- End wall of a connector box on the back of a robot's base; the box has one at each end.
- It closes a folded shell of 3 mm steel, 300 mm long. From the shell's lower back corner, the shell is 328 mm high outside, 218 deep at the bottom and 138 at the top. The front is open and slopes.
- The shell's back lies flat against the base, and nothing may stand out there.
- A panel 306 mm wide closes the front on a soft gasket, which lies on the shell's folded edges and, along each end wall, on a lip 22 mm wide that is welded to the wall's inner face. Nothing may stand above that plane.
- The joint to the shell must be tight to IP65 for the robot's life.
- No load beyond handling and the pull of cables.
- 1,000 a year.

Tightness for life means a continuous weld, so the wall is DC01 sheet of the shell's own 3 mm. It is laser-cut flat, without bends or holes.

The outline is a trapezium, 333 mm high, 218.5 deep at its bottom edge and 136.5 at the top. Above and below it stands 2.5 mm past the shell, which gives the weld a ledge to lie on.

The other two edges must not do that. The back is flush with the shell, so the box still sits flat on the base. The sloping front edge stays about 0.5 mm behind the gasket's plane, so it cannot hold the panel off its seal. The weld's bead would still stand out on these two seams, so it is ground flush there: at the back to the shell's face, at the front to the gasket's plane. Both seams are fused deep enough to stay tight after grinding.

Corners have a radius of 4 mm, which spares hands. The laser leaves the edges between them sharp, so these are deburred and rounded by about 0.5 mm before painting; then they don't cut, and the paint holds. The blank has no handed features, so the same piece fits either end.

The part in CadQuery (millimetres):

```python
"""Box side, drawn flat: x runs toward the box's back, y up, z through the sheet.

The shell's lower back corner lies at x = -325, y = 18.5.
"""

import cadquery as cq

BASE_BACK = -325
BOX_BOTTOM = 20
BOX_TOP = 345
BOX_DEPTHS = (215, 135)
SHEET = 3

BOX_X = BASE_BACK - SHEET / 2
BOX_LOW, BOX_HIGH = BOX_X - BOX_DEPTHS[0], BOX_X - BOX_DEPTHS[1]

result = (
    cq.Workplane("XY")
    .polyline([
        (BASE_BACK, BOX_BOTTOM - 4),
        (BASE_BACK, BOX_TOP + 4),
        (BOX_HIGH, BOX_TOP + 4),
        (BOX_LOW - 2, BOX_BOTTOM - 4),
    ])
    .close()
    .extrude(SHEET)
    .edges("|Z")
    .fillet(4)
)
```
